Please design the foot of the monitor stand on our glass printer. It joins two upright posts to the machine's deck, a flat 6 mm steel plate.

Datum: the deck's top, midway between the posts; x runs away from the operator. The posts are closed tubes, 40 mm square, at y = -104 and +104 with x = 0. They are welded to the foot and to the shelf above.

The monitor and shelf weigh 7.5 kg, and their weight lies about 170 mm towards the operator. Someone may also pull the monitor that way with 100 N, 530 mm above the deck.

Hose fittings in the deck limit the foot to x = -60 to +55. The stand must come off for transport, with access from above only. Indoors, painted. Six a year.

Everything tips this stand towards the operator: 100 N x 530 mm plus 74 N x 170 mm, about 66 N m. The foot therefore reaches 50 mm to that side of the posts' centres and only 30 mm to the other.

It is a laser-cut plate of S235, 80 x 264 x 6, which welds easily to the posts. Four 7 mm holes take M6 screws into threads in the deck. Two lie outside the posts' front faces, at x = -38. The other two, at x = 14 between the posts, do most of the holding. Their lever to the front edge is 64 mm, so each pulls about 500 N, little for M6.

Such a screw sits 29 mm from the post's side and bends the plate with 15 N m. Counting only 40 mm of width, that is 62 MPa.

A 7 mm hole under each post vents the closed tube during welding.

The model, in FreeCAD:

```python
"""Stand foot."""

import FreeCAD as App
import Part
from FreeCAD import Vector

UP = Vector(0, 0, 1)
DOWN = Vector(0, 0, -1)


def grid(xs, ys, zs):
    """Every point that the given coordinates make; each is a number or several."""
    xs, ys, zs = ([v] if isinstance(v, (int, float)) else v for v in (xs, ys, zs))
    return [Vector(x, y, z) for x in xs for y in ys for z in zs]


def both(half, middle=0):
    return (middle - half, middle + half)


stand_y = 104
stand_t = 6
stand_screws = grid(-38, both(110), stand_t) + grid(14, both(55), stand_t)


def holes(shape, points, way, d, depth):
    return shape.cut([Part.makeCylinder(d / 2, depth, p, way) for p in points])


def rounded(w, h, r, thickness, at=(0, 0)):
    x, y = at
    box = Part.makeBox(w, h, thickness, Vector(x - w / 2, y - h / 2, 0))
    corners = [e for e in box.Edges if e.BoundBox.ZLength > thickness / 2]
    return box.makeFillet(r, corners)


foot = rounded(80, 264, 3, stand_t, (-10, 0))
foot = holes(foot, stand_screws, DOWN, 7, stand_t)
foot = holes(foot, grid(0, both(stand_y), 0), UP, 7, stand_t)  # vents of the posts

result = foot
Part.show(result)
```
